Needed: the lower half of a folding three-blade propeller's hub, screwed to the top of a drone's motor.

Datum: the motor's flat top, on the shaft's axis.
- Shaft head: 16 mm across, 2.5 mm high; it centres the hub.
- Three M4 threads at radius 20 mm, midway between the blades.
- The motor's top is flat to radius 26 mm, then falls 5 mm by radius 42.
- Three blade bolts at radius 46 mm, put in from below: 8 mm shoulder 25 mm long, its first 2 mm undersized; head 13 mm across and 5.5 mm high.
- A plate 4.76 mm thick joins the bolts, 14 mm above the hub's blade face. Its middle needs support at that height.
- Each blade pulls 5.6 kN at 4,500 rpm, shared with the plate. Torque 10.2 N m, thrust 245 N.
- 1,800 a year; wet, corrosive spray.

The bolts' load and the small space under them settle most of this part. It is milled from 7075-T6 and anodised.

The blade arms are 9 mm thick. Each bolt head sinks 2 mm into the underside. Without that it would hit the motor's sloping top; with it, about 0.7 mm is left. The remaining 7 mm of hole holds 5 mm of ground shoulder, so half the blade's pull bears with 2,800 / (8 x 5) = 70 MPa. The shoulder then reaches 25 - 7 - 14 = 4 mm into the plate, so both shear planes are on full diameter.

Each arm is 20 mm wide. At the bolt 97 mm² is left, which gives 29 MPa. Short lobes between the arms carry the three M4 screws, and the rest is cut away.

A 25 mm boss rises 14 mm from the middle to support the plate. The 16.1 mm bore runs right through and drops over the shaft's head.

The part in CadQuery (millimetres):

```python
"""Prop hub. The motor's flat top lies at z = 91, with the shaft's axis on z."""

import math
import cadquery as cq

CLEAR = {3: 3.4, 4: 4.5, 5: 5.5, 6: 6.6}
CAP_TOP = 91
HUB_TOP, HUB_SCREW_R, PIVOT_R, HUB_ARM, HUB_BOSS, HUB_PILOT = CAP_TOP + 9, 20, 46, 20, 25, 16.1
EYE_T = 12
SHIM_T = 0.5
WAVE_GAP = 0.8
WAVE_SHIM = 0.2
SHOULDER_SCREW_D = 8  # shoulder diameter, h8
BOLT_D = SHOULDER_SCREW_D
BOLT_SEAT_D = 13.5
BOLT_SEAT = 2
BLADE_Z = HUB_TOP + WAVE_GAP + WAVE_SHIM + SHIM_T + EYE_T / 2
PLATE_Z = BLADE_Z + EYE_T / 2 + SHIM_T
THIRDS = (60, 180, 300)


def level(z):
    return cq.Workplane("XY", origin=(0, 0, z))


def reach(edge):
    """Distance of an upright edge from the shaft's axis."""
    return math.hypot(edge.Center().x, edge.Center().y)


def star(arm, lobe, waist):
    """Three arms out to the blade pivots, with a lobe between each two."""
    thickness = HUB_TOP - CAP_TOP
    one_arm = (
        level(CAP_TOP)
        .moveTo(0, -arm / 2)
        .lineTo(PIVOT_R, -arm / 2)
        .threePointArc((PIVOT_R + arm / 2, 0), (PIVOT_R, arm / 2))
        .lineTo(0, arm / 2)
        .close()
        .extrude(thickness)
    )
    one_lobe = level(CAP_TOP).box(HUB_SCREW_R + lobe / 2, lobe, thickness, centered=(False, True, False))

    body = cq.Workplane("XY")
    for a in THIRDS:
        body = body.add(one_arm.rotate((0, 0, 0), (0, 0, 1), a))
        body = body.add(one_lobe.rotate((0, 0, 0), (0, 0, 1), a + 60))
    body = body.combine()

    # the lobes' outer corners, then the nooks between lobes and arms
    body = body.edges("|Z").filter(lambda e: HUB_SCREW_R < reach(e) < 30).fillet(3)
    return body.edges("|Z").filter(lambda e: 12 < reach(e) < HUB_SCREW_R).fillet(waist)


hub = star(HUB_ARM, 12, 3.5)
hub = hub.union(level(HUB_TOP).circle(HUB_BOSS / 2).extrude(PLATE_Z - HUB_TOP))
hub = (
    hub
    # centres on the shaft's head
    .cut(level(CAP_TOP).circle(HUB_PILOT / 2).extrude(PLATE_Z - CAP_TOP))
    .cut(level(CAP_TOP).polarArray(HUB_SCREW_R, 0, 360, 3).circle(CLEAR[4] / 2).extrude(HUB_TOP - CAP_TOP))
    .cut(level(CAP_TOP).polarArray(PIVOT_R, THIRDS[0], 360, 3).circle(BOLT_D / 2).extrude(HUB_TOP - CAP_TOP))
    .cut(level(CAP_TOP).polarArray(PIVOT_R, THIRDS[0], 360, 3).circle(BOLT_SEAT_D / 2).extrude(BOLT_SEAT))
)

result = hub
```
